- Closes the power box of a drone from above and carries two battery sockets.
- The box is an open channel, 96 mm wide outside and 264 mm long. Datum: its centre; x along it, y across.
- M3 threads in the box's sides at x ±115, 10.2 mm below its rim.
- The sockets' feet must stand 14 mm above those threads.
- Each socket is 100 x 48 mm, centred at y ±31. M4 screws enter it from below at x ±40. Three collars, 15 mm across, reach down from it at x -20, 0 and 20.
- Load: the push and pull of plugging in packs by hand. The packs' weight goes elsewhere.
- Rain falls on it between the packs.
- It comes off whenever a lead inside is changed.
- 300 a year.

Rain and frequent removal call for a lid that reaches down over the box, held by screws from the side, so that no screw hole faces the sky except those under the sockets.

It is a shallow channel of 1.9 mm 5052-H32 sheet, laser-cut and bent, 264 mm long and 21 mm high. Inside it measures 96.4 mm, which gives 0.2 mm a side over the box. The sides overlap the box by about 17 mm, and their four 3.4 mm holes sit 14 mm below the top, as the sockets' height demands. That leaves 1.9 mm between lid and rim, so the inner bend radius doesn't foul the box's edges.

The top has a 16 mm hole for each 15 mm collar and 4.5 mm holes for the socket screws. All of them are cut in the flat, clear of the bends.

CAD program (CadQuery, mm):

```python
"""Beam lid. Lies on its back here."""

import cadquery as cq

CLEAR = {3: 3.4, 4: 4.5, 5: 5.5, 6: 6.6, 8: 8.4}
BEAM_W = 96
BEAM_HALF = 132
LID_T, LID_H, LID_SCREW = 1.9, 21, (115, 14)
LID_W = BEAM_W + 2 * LID_T + 0.4
SOCKET_Y = 31
SOCKET_SCREW_X = 40
COLLAR_D = 15
TERMINAL_AT = (20, SOCKET_Y)
BOTH = (1, -1)


def channel(width, height, t, half):
    """A bent U along x with its underside on z = 0; the inner radius is one thickness."""
    outer = (
        cq.Workplane("XY")
        .box(2 * half, width, height, centered=(True, True, False))
        .edges("|X and <Z")
        .fillet(2 * t)
    )
    inner = (
        cq.Workplane("XY", origin=(0, 0, t))
        .box(2 * half, width - 2 * t, height - t, centered=(True, True, False))
        .edges("|X and <Z")
        .fillet(t)
    )
    return outer.cut(inner)


SOCKET_COLLARS = (-TERMINAL_AT[0], 0, TERMINAL_AT[0])
LID_HOLES = [(a * SOCKET_SCREW_X, b * SOCKET_Y, CLEAR[4]) for a in BOTH for b in BOTH] + [(x, s * SOCKET_Y, COLLAR_D + 1) for x in SOCKET_COLLARS for s in BOTH]

lid = channel(LID_W, LID_H, LID_T, BEAM_HALF)
for x, y, d in LID_HOLES:
    lid = lid.cut(cq.Workplane("XY").center(x, y).circle(d / 2).extrude(LID_T))

lid_screws = (
    cq.Workplane("XZ")
    .pushPoints([(a * LID_SCREW[0], LID_SCREW[1]) for a in BOTH])
    .circle(CLEAR[3] / 2)
    .extrude(LID_W / 2, both=True)
)

result = lid.cut(lid_screws)
```
